The push handle of our cleaning robot is fixed to the rear one of two upright sheet-metal masts. The masts stand on a shelf and can't take the push by themselves, so each side needs a diagonal tie between them.

On each side the two fixing points lie in one flat, leaning plane. Each is an M5 thread in a 2 mm flange. From the lower point, on the front mast, the upper one lies 324 mm to the rear, 354 mm up and 35 mm inward. Their distance can vary by 1.5 mm either way.

A cleaner may push forward with 300 N at 448 mm above the shelf. The upper fixing point is 406 mm above it, and 92 mm in front of the rear mast's plate. Treat the rear mast as hinged at the shelf, and the lower points as fixed. The body cover leaves 15 mm outside the flanges. The space is dry to damp. We build 3,000 of these a year.

Pushing the handle forward squeezes the diagonal, so buckling decides its section. The push turns the rear mast about the shelf with 300 × 448 = 134,400 N mm. A 481 mm tie that reaches 324 mm horizontally and 354 mm up resists this on a lever of (406 × 324 + 92 × 354) / 481 = 341 mm. That makes 394 N for the two ties, 197 N a side.

A flat bar 25 × 4 mm, hinged at both ends, buckles at about 1,130 N, a margin of 5.7. At 2 mm thick it would buckle at 142 N and fail.

Since both fixing points share a plane, the brace needs no bends. It is laser cut from mild steel plate and powder coated, with round ends. One end has a 5.5 mm hole, the other a slot 8.5 mm long that takes up the masts' tolerance; the tightened screw then holds by friction. With a low screw head, it takes about half of the 15 mm under the cover.

The model, in CadQuery:

```python
"""Brace, laid flat: the round hole, for the lower point, is at the origin, and the slot lies along x.

Heights in the code count from the floor. The tanks stand between the masts, whose flanges lean with them.
"""

import math
import cadquery as cq

BRACE_ENDS, BRACE_WIDE, BRACE_T = ((-280, 492), (44, 846)), 25, 4  # y and z: a diagonal on each side takes the push on the handle
TANK_LEAN = 5.7


def tan(degrees):
    return math.tan(math.radians(degrees))


(y0, z0), (y1, z1) = BRACE_ENDS
pitch = math.hypot((z1 - z0) * tan(TANK_LEAN), y1 - y0, z1 - z0)

brace = (
    cq.Workplane("XY")
    .moveTo(pitch / 2, 0)
    .slot2D(pitch + BRACE_WIDE, BRACE_WIDE)
    .moveTo(0, 0)
    .circle(5.5 / 2)
    .moveTo(pitch, 0)  # a slot takes up the masts' tolerance
    .slot2D(8.5, 5.5)
    .extrude(BRACE_T)
)

result = brace
```
